Design the stud by which a spring strut pushes on a robot's crank. Datum is the machined seat on the crank, sunk 2 mm into its face by a 34 mm spotface, with 48 mm of ductile iron behind it. Neighbouring screw heads leave a circle of 52 mm free round the stud.

The strut ends in an eye, 20 mm wide, with a PTFE-lined bush of 25 mm bore. The eye's middle must run 30.5 mm out from the seat, with 0.2 mm of play on each side. It rocks as the crank turns through 95° and presses square to the stud with up to 3.4 kN.

At assembly the crank lies on that one of its two end stops where the strut is longest. Even there the strut is about half a millimetre too long, and its captive spring already pushes with 1.3 kN, so the stud has to press it short as it enters the eye. The eye must come off again for service. 300 a year.

Bending decides the shape: 3.4 kN × 30.5 mm = 104 N m at the seat. A thread alone would take that badly. So a 24 mm pilot, 18 mm deep, sits in the crank and takes it with a bending stress of 77 MPa, and the M12 thread behind only holds the stud in.

It is turned from 42CrMo4 in one piece. A 32 mm collar, 20.3 mm long, sets the eye's place. The journal is 24.98 mm in diameter and leaves 20.4 mm for the 20 mm eye, up to a circlip's groove. Its last 3 mm taper by 1.5 mm in radius, three times the strut's excess length, so the eye rides up as the stud goes in. Against the spring's 1.3 kN this slope of 27° asks about 0.9 kN along the stud, at a friction of 0.15, so a clamp draws the two together. For service the crank is held on the same end stop, where the strut is longest, before the circlip comes off: anywhere else the spring would throw the eye as it leaves the journal.

Two flats, 27 mm apart, on the collar take a spanner.

The part in CadQuery (millimetres):

```python
"""Spring stud. Its pilot takes the bending; z = 0 is its seat on the crank."""

import math
import cadquery as cq

TURRET_TOP = 262
BRIDGE_TOP = 495
CRANK_FACE = 66
DECK_PAD = BRIDGE_TOP + 3
STRUT_FEET = [(8, -56, DECK_PAD), (-222, 37.5, TURRET_TOP)]  # where the robot's two struts stand; the second is this stud's, and its y is that of the eye's middle
STUD_PILOT, STUD_SINK = (24, 18), 2
STRUT_BUSH, STRUT_SHOULDER, STRUT_PLAY, CIRCLIP = (25, 28, 20), 32, 0.2, (23.9, 1.3)  # the groove is DIN 471's
RELIEF = 3.15

EYE_ROOM = STRUT_BUSH[2] + 2 * STRUT_PLAY
JOURNAL = STRUT_BUSH[0] - 0.02
STUD_COLLAR = CRANK_FACE + STUD_SINK - STRUT_FEET[1][1] - EYE_ROOM / 2


def threaded_end(d, pitch, shoulder, tip):
    """Corners of a male thread, from the relief at its shoulder to its tip."""
    way, root = math.copysign(1, tip - shoulder), round(d - 1.5 * pitch, 1)
    return [(root, shoulder), (root, shoulder + way * RELIEF), (d, shoulder + way * RELIEF), (d, tip - way), (d - 2, tip)]


def clipped_journal(start, end):
    """Corners of a journal with a circlip's groove, and a taper that presses the strut short as it goes in."""
    root, width = CIRCLIP
    return [(JOURNAL, start), (JOURNAL, end), (root, end), (root, end + width), (JOURNAL, end + width), (JOURNAL, end + 3), (JOURNAL - 3, end + 6), (0, end + 6)]


PITCH = {3: 0.5, 4: 0.7, 5: 0.8, 6: 1, 8: 1.25, 10: 1.5, 12: 1.75, 16: 2}

pilot, depth = STUD_PILOT[0] - 0.02, STUD_PILOT[1]
profile = [(0, -depth - 17), *threaded_end(12, PITCH[12], -depth, -depth - 17)[::-1], (pilot - 2, -depth), (pilot, 1 - depth), (pilot, 0), (STRUT_SHOULDER, 0), (STRUT_SHOULDER, STUD_COLLAR),
           *clipped_journal(STUD_COLLAR, STUD_COLLAR + EYE_ROOM)]
stud = (
    cq.Workplane("XZ")
    .polyline([(d / 2, z) for d, z in profile])
    .close()
    .revolve(360, (0, 0, 0), (0, 1, 0))
)

# spanner flats, 27 across
flats = (
    cq.Workplane("XY", origin=(0, 0, 3))
    .rarray(13.5 + 17, 1, 2, 1)
    .rect(17 - 13.5, 30)
    .extrude(STUD_COLLAR - 6)
)

result = stud.cut(flats)
```
